- Holds the outer ring of a motor's drive-end ball bearing in place and forms the still half of a shaft seal.
- Datum: the bearing's outer face, z = 0, measured outwards along the shaft.
- Bearing: outer ring 90 outside, 75 bore at its face. It sits in a 90 mm bore that is open to the front.
- Shield: flat seat at z = 6.8 in a 122 mm recess, with eight M4 threads on a 106 mm circle, the first at 22.5°.
- Turning inside the cap: a retaining ring up to z = 1.75, within 53 mm; then a seal ring, 46 mm across to z = 7.5 and 60 mm across to z = 13.5.
- Load: 440 N outwards, from spring preload and the rotor's weight with the shaft down.
- Coolant mist; 9,000 rpm.
- Nothing may pass the flange plane at z = 17.
- 5,000 a year.

The cap has to press on the bearing, not on the shield. Its spigot is 7.0 mm long and the shield's seat is only 6.8 mm from the bearing, so 0.2 mm stays open and the screws clamp the outer ring. Flange sealant fills this gap at assembly, or coolant could creep in round the spigot. The spigot is 89.94 mm across in the 90 mm bore. A 77 mm chamber in its end keeps it off the inner ring and leaves room for the retaining ring.

The bore is 46.6 mm, 0.3 mm clear of the seal ring's hub all round. In front of it a recess of 67 mm, 7.5 deep, takes the ring's wider rim, so water must turn twice to get in.

Everything but the holes and spots is round, so I turn it from C45 bar and zinc-plate it against coolant. The flange is 121 mm across and 7.5 thick, and its eight countersinks take the screw heads flush. Eight shallow 8 mm spots lie on an 88 mm circle.

CAD program (CadQuery, mm):

```python
"""Bearing cap.

z = 0 is its front face and z runs inwards, against the brief's; the bearing's face lies at z = 14.5.
DE_BEARING_Z and CAP_Z are measured inwards from the flange plane.
"""

import cadquery as cq

DE_BEARING, DE_BEARING_Z = (40, 90, 23, 56, 75, 15), 17  # ISO 15 size 6308
CAP_D, CAP_Z, CAP_T, CAP_RECESS_D = 121, 2.5, 7.5, 67
CAP_PCD, CAP_SCREWS = 106, 8
CAP_SPOT_PCD, CAP_SPOT_D, CAP_SPOT_DEPTH = 88, 8, 0.4
RING_HUB_D = 46
SEAL_GAP = 0.3

CAP_L = DE_BEARING_Z - CAP_Z
CAP_OUTSIDE = [(DE_BEARING[1] / 2 - 0.53, CAP_L), (DE_BEARING[1] / 2 - 0.03, CAP_L - 0.5), (DE_BEARING[1] / 2 - 0.03, CAP_T),
               (CAP_D / 2, CAP_T), (CAP_D / 2, 0.5), (CAP_D / 2 - 0.5, 0)]
CAP_INSIDE = [(CAP_RECESS_D / 2 + 0.5, 0), (CAP_RECESS_D / 2, 0.5), (CAP_RECESS_D / 2, CAP_T), (RING_HUB_D / 2 + SEAL_GAP, CAP_T),
              (RING_HUB_D / 2 + SEAL_GAP, CAP_L - 3), (DE_BEARING[4] / 2 + 1, CAP_L - 3), (DE_BEARING[4] / 2 + 1, CAP_L)]
CAP_SINK_D = 9

result = (
    cq.Workplane("XZ")
    .polyline(CAP_INSIDE + CAP_OUTSIDE)
    .close()
    .revolve(360, (0, 0, 0), (0, 1, 0))
    .faces("<Z")
    .workplane(origin=(0, 0, 0))
    .polarArray(CAP_PCD / 2, 22.5, 360, CAP_SCREWS)
    .cskHole(4.5, CAP_SINK_D, 90)
    .faces("<Z")
    .workplane(origin=(0, 0, 0))
    .polarArray(CAP_SPOT_PCD / 2, 0, 360, CAP_SCREWS)
    .circle(CAP_SPOT_D / 2)
    .cutBlind(-CAP_SPOT_DEPTH)
)
```
